- Job: carries the left front arm of a spraying quadcopter out from the end of the left side beam.
- Datum: the point where the centre lines of beam and stub meet. The beam is 40 mm square; the stub turns outward from its forward direction by 51°.
- A 4 mm plate with a 22 mm cable hole stands in the joint, on the plane that halves the angle.
- The outer end lies 167 mm from the datum. A hinge fitting enters it with a plug 33.7 mm square and 38 mm long.
- Load: 220 N of rotor lift, 398 mm beyond the outer end.
- Two 5 mm leads, a 3 mm lead and a 2 mm aerial lead pass inside.
- A rod aerial hangs below, 70 mm from the datum, on an M6 × 0.75 stud 5 mm long.
- Outdoors, in spray chemicals. 300 a year.

The lift bends the root with 220 N × 0.565 m = 124 N·m. Box section of 40 × 40 × 3 mm matches the beam and has a modulus of about 4,860 mm³, so it sees 26 MPa. 6061 keeps around 100 MPa beside a weld. The same wall leaves a 34 mm opening, 0.15 mm a side round the plug.

It is sawn from stock: square at the outer end, 25.5° off square at the root. Half the plate's thickness comes off there, so the length stays true after welding.

Eight 4.5 mm holes take M4 screws into the plug, four above and four below, 7 and 33 mm from the end and 12 mm either side of the middle. Spreading them along the plug lets both rows share the bending.

The aerial's thread is cut straight into the lower wall: 3 mm at 0.75 pitch gives four turns, enough for a light rod. All holes are drilled in a jig before welding, and the stub is anodised with the frame.

CAD program (CadQuery, mm):

```python
"""Left front stub."""

import math
import cadquery as cq

BOX, BOX_WALL, BOX_R = 40, 3, 4
KNEE_T = 4
FRONT_SWEEP, FRONT_STUB = 39, 167  # angle off the cross axis, root to stub's end
AERIAL_AT, AERIAL_THREAD = 70, (6, 0.75)  # along the front stub
FORK_SCREWS = [(x, y) for x in (-7, -33) for y in (-12, 12)]
CLEAR = {4: 4.5}


def cos(degrees):
    return math.cos(math.radians(degrees))


def tan(degrees):
    return math.tan(math.radians(degrees))


def mitre(sweep):
    return (90 - abs(sweep)) / 2


def knee(sweep):
    """What a knee plate takes off a member's length."""
    return KNEE_T / 2 / cos(mitre(sweep))


def box_section(start, end, start_mitre=0, end_mitre=0):
    """A length of the frame's box section along X."""

    def bar(size, r):
        return (
            cq.Workplane("YZ", origin=(start - BOX, 0, 0))
            .rect(size, size)
            .extrude(end - start + 2 * BOX)
            .edges("|X")
            .fillet(r)
        )

    start_run, end_run = BOX * tan(start_mitre), BOX * tan(end_mitre)
    plan = (
        cq.Workplane("XY")
        .polyline([
            (start - start_run, -BOX),
            (end - end_run, -BOX),
            (end + end_run, BOX),
            (start + start_run, BOX),
        ])
        .close()
        .extrude(BOX, both=True)
    )
    return bar(BOX, BOX_R).cut(bar(BOX - 2 * BOX_WALL, BOX_R - BOX_WALL)).intersect(plan)


def front_stub():
    screws = (
        cq.Workplane("XY", origin=(0, 0, -BOX / 2))
        .pushPoints([(FRONT_STUB + x, y) for x, y in FORK_SCREWS])
        .circle(CLEAR[4] / 2)
        .extrude(BOX)
    )
    aerial = (
        cq.Workplane("XY", origin=(AERIAL_AT, 0, -BOX / 2))
        .circle(AERIAL_THREAD[0] / 2)
        .extrude(BOX_WALL)
    )
    return box_section(knee(FRONT_SWEEP), FRONT_STUB, mitre(FRONT_SWEEP)).cut(screws).cut(aerial)


result = front_stub()
```
